Where a servo's lead leaves the case, something must guard the wires from the edge, grip them, and hold down the end of the circuit board. The lead is three 1.2 mm wires side by side. Taking the lead's axis at the outer face as datum, the wall is 1 mm thick and its opening is 4.8 mm wide and 2.4 high, split between two case pieces that close on it. Inside, the board's top lies 1.8 mm below the axis; the board is 0.8 mm thick and has an edge notch 3.1 mm wide that ends 1.9 mm in from the outer face. The board must be centred by that notch while it is soldered. Outside, the frame leaves 4 mm. The lead flexes in use. Yearly need: 50,000.

Because the wall opening closes in two halves, the grommet can be one soft piece with a flange on each side. TPE suits this: it flexes with the lead and moulds quickly.

The neck is 5.1 × 2.7 mm in a 4.8 × 2.4 opening. Above and below the wires there is 2.7 − 1.2 = 1.5 mm of rubber, and losing 0.3 mm squeezes it by a fifth, onto the wires. They pass through a slot 3.6 × 1.2 mm.

The outer flange is 5.6 × 4 × 0.9 mm. From it a snout tapers over 1.9 mm, so the lead bends gradually; the total of 2.8 mm stays within the 4 mm outside.

The inner flange is 6.2 mm wide and 0.8 thick. Its lower edge sits 1.8 mm below the axis, right on the board. A lug 3 mm wide drops from it into the board's notch with 0.05 mm a side, and so centres the board.

The part in FreeCAD (millimetres):

```python
"""Grommet. The lead runs along X; the case's outer face is X = 0."""

import math

import FreeCAD as App
import Part
from FreeCAD import Vector

Z_DECK = 14.6
WALL = 1.0
PLAY = 0.05
LEAD_IN = 0.2
Z_LEAD, WIRE_D = 4.2, 1.2
FLANGE_W, FLANGE_H, FLANGE_T, GROMMET_R = 5.6, 4.0, 0.9, 0.35
SNOUT_L, SNOUT_ROOT, SNOUT_TIP = 1.9, (5.1, 3.1), (4.7, 2.3)
NOTCH_W, NOTCH_H, NECK_SQUEEZE = 4.8, 2.4, 0.3  # the notch squeezes the grommet's neck a fifth, onto the wires
KEEPER_W, KEEPER_T = 6.2, 0.8  # the grommet's flange inside the case
LUG_W, LUG_R = 3, 0.5  # a lug on that flange centres the board by a notch while it is soldered
MOTOR_L = 12
SPACER_T = 0.2
BOARD_T = 0.8
Z_BOARD = Z_DECK - MOTOR_L - SPACER_T - BOARD_T


def rounded_rectangle(x, width, height, r):
    """A wire across the lead at x, centred on it."""
    y, z = width / 2 - r, height / 2 - r
    m = r * math.sqrt(0.5)
    curves = [
        Part.LineSegment(Vector(x, -y, -z - r), Vector(x, y, -z - r)),
        Part.Arc(Vector(x, y, -z - r), Vector(x, y + m, -z - m), Vector(x, y + r, -z)),
        Part.LineSegment(Vector(x, y + r, -z), Vector(x, y + r, z)),
        Part.Arc(Vector(x, y + r, z), Vector(x, y + m, z + m), Vector(x, y, z + r)),
        Part.LineSegment(Vector(x, y, z + r), Vector(x, -y, z + r)),
        Part.Arc(Vector(x, -y, z + r), Vector(x, -y - m, z + m), Vector(x, -y - r, z)),
        Part.LineSegment(Vector(x, -y - r, z), Vector(x, -y - r, -z)),
        Part.Arc(Vector(x, -y - r, -z), Vector(x, -y - m, -z - m), Vector(x, -y, -z - r)),
    ]
    return Part.Wire([c.toShape() for c in curves])


def spigot(block):
    """The lug that enters the board's notch, with a lead-in."""
    bottom = min(e.CenterOfMass.z for e in block.Edges)
    return block.makeChamfer(LEAD_IN, [e for e in block.Edges if e.CenterOfMass.z < bottom + 0.01])


flange = Part.makeBox(FLANGE_T, FLANGE_W, FLANGE_H, Vector(-FLANGE_T, -FLANGE_W / 2, -FLANGE_H / 2))
flange = flange.makeFillet(GROMMET_R, [e for e in flange.Edges if e.CenterOfMass.x < -0.01])

sections = []
for x, (width, height) in ((FLANGE_T, SNOUT_ROOT), (FLANGE_T + SNOUT_L, SNOUT_TIP)):
    sections.append(rounded_rectangle(-x, width, height, GROMMET_R + 0.1))
snout = Part.makeLoft(sections, True, False)
tip_edges = [e for e in snout.Edges if e.CenterOfMass.x < -FLANGE_T - SNOUT_L + 0.01]
snout = snout.makeFillet(GROMMET_R - 0.1, tip_edges)

neck_w, neck_h = NOTCH_W + NECK_SQUEEZE, NOTCH_H + NECK_SQUEEZE
neck = Part.makeBox(WALL + PLAY, neck_w, neck_h, Vector(0, -neck_w / 2, -neck_h / 2))

# this flange also holds the board down
keeper_wire = rounded_rectangle(WALL + PLAY, KEEPER_W, 2 * (Z_LEAD - Z_BOARD - BOARD_T), GROMMET_R)
keeper = Part.Face(keeper_wire).extrude(Vector(KEEPER_T, 0, 0))

lug = Part.makeBox(KEEPER_T, LUG_W, BOARD_T, Vector(WALL + PLAY, -LUG_W / 2, Z_BOARD - Z_LEAD))
lug_corners = [
    e for e in lug.Edges
    if e.CenterOfMass.x > WALL + PLAY + KEEPER_T - 0.01 and abs(e.CenterOfMass.y) > LUG_W / 2 - 0.01
]
lug = spigot(lug.makeFillet(LUG_R, lug_corners))

grommet = flange.fuse(snout).fuse(neck).fuse(keeper).fuse(lug).removeSplitter()

# slot for three wires side by side
x, y, r = -FLANGE_T - SNOUT_L, WIRE_D, WIRE_D / 2
slot = Part.Wire([
    Part.LineSegment(Vector(x, -y, -r), Vector(x, y, -r)).toShape(),
    Part.Arc(Vector(x, y, -r), Vector(x, y + r, 0), Vector(x, y, r)).toShape(),
    Part.LineSegment(Vector(x, y, r), Vector(x, -y, r)).toShape(),
    Part.Arc(Vector(x, -y, r), Vector(x, -y - r, 0), Vector(x, -y, -r)).toShape(),
])
wires = Part.Face(slot).extrude(Vector(2 * (FLANGE_T + SNOUT_L), 0, 0))

result = grommet.cut(wires).removeSplitter()
Part.show(result)
```
